- Job: the still half of a clamp that grips a wet casing tail while a carriage pulls it along x.
- Datum: carriage top z = 0; centre of a 6 mm dowel standing 8 mm out of it, x = y = 0.
- Holes for M6 screws come up through the carriage at x = ±12, y = 0, with 23 mm of carriage under the heads.
- The seat ends 8.7 mm in front of the dowel, measured 20 mm to its right.
- The moving jaw is 40 mm wide and closes from behind to the plane y = 7.5. Its face has five upright grooves at 7 mm pitch, centred on x = 0, cut 1.8 mm deep with a 6 mm round cutter.
- A guide sheet passes over at z = 57.9.
- Loads at z = 33: 1,520 N toward the front and 800 N along x.
- Food room, washed daily. 150 a year.

Flat faces may let a wet tail slip, so this jaw has five upright ribs that match the moving jaw's grooves. They stand 1.5 mm beyond the closing plane and enter grooves 1.8 mm deep, which leaves 0.3 mm at the bottom.

The body is 40 mm wide, 15 mm thick and 50 mm high, clear of the guide sheet. Its foot reaches 7.5 mm forward, inside the end of the seat. The closing force bends the root with 1,520 N x 33 mm = 50 Nm, about 33 MPa.

The same moment tries to tip the jaw over its front edge, only 7.5 mm from the screws. Each M6 then carries about 3.3 kN, so the threads are 14 mm deep. The dowel's hole is 6.1 mm, so the jaw slips on.

The side outline is milled first, then a ball mill cuts between the ribs. A 5 mm radius on the top front edge spares the casing. It is hard anodised.

The part in build123d (millimetres):

```python
"""Fixed jaw."""

from build123d import *

PITCH = {4: 0.7, 5: 0.8, 6: 1, 8: 1.25, 10: 1.5, 12: 1.75}
LEAD = 0.5  # lead-in chamfer
JAW_W = 40
GROOVES, GROOVE_PITCH, GROOVE_D, GROOVE_DEPTH = 5, 7, 6, 1.8
FIXED_T = 15
FIXED_H = 50
FIXED_R = 5
FIXED_SCREW_X = 12
CREST_H, CREST_TOP, CREST_RAMP = 1.5, 43, 3.5  # ribs of the fixed jaw, which enter the moving jaw's grooves
FIXED_GROOVES = [GROOVE_PITCH * (k - GROOVES / 2) for k in range(GROOVES + 1)] + [-JAW_W / 2, JAW_W / 2]
UP = (0, 0, 1)
DOWN = (0, 0, -1)
HANGING = (Align.CENTER, Align.CENTER, Align.MAX)


def at(x, y, z, way=UP):
    """A place whose z points along way."""
    return Location(Plane((x, y, z), z_dir=way))


def round_corners(sketch, points):
    for x, y, radius in [p for p in points if len(p) == 3]:
        fillet(sketch.vertices().sort_by_distance((x, y, 0))[0], radius)


def outline(points, plane=Plane.XY):
    """A sketch through corners (x, y) or (x, y, radius)."""
    with BuildSketch(plane) as sketch:
        Polygon(*[p[:2] for p in points], align=None)
        round_corners(sketch, points)
    return sketch.sketch


def tapped(size, depth=None):
    Hole(size / 2, depth)
    if depth:
        Hole((size - PITCH[size]) / 2, depth + 3 * PITCH[size])


def seat(d, depth=None):
    """A fitting bore with its lead-in."""
    Hole(d / 2, depth)
    Cone(d / 2, d / 2 + LEAD, LEAD, align=HANGING, mode=Mode.SUBTRACT)


with BuildPart() as jaw:
    t = FIXED_T / 2
    side = [(-t, 0), (t + CREST_H, 0), (t + CREST_H, CREST_TOP), (t, CREST_TOP + CREST_RAMP, 9), (t, FIXED_H), (-t, FIXED_H, FIXED_R)]
    extrude(outline(side, Plane.YZ), JAW_W / 2, both=True)
    with Locations(*[(x, t + CREST_H - GROOVE_DEPTH + GROOVE_D / 2, CREST_TOP + CREST_RAMP) for x in FIXED_GROOVES]):
        Cylinder(GROOVE_D / 2, FIXED_H, align=HANGING, mode=Mode.SUBTRACT)
        Sphere(GROOVE_D / 2, mode=Mode.SUBTRACT)
    with Locations(*[at(x, 0, 0, DOWN) for x in (-FIXED_SCREW_X, FIXED_SCREW_X)]):
        tapped(6, 14)
    with Locations(at(0, 0, 0, DOWN)):
        seat(6.1, 12)  # slips on its dowel

result = jaw.part
```
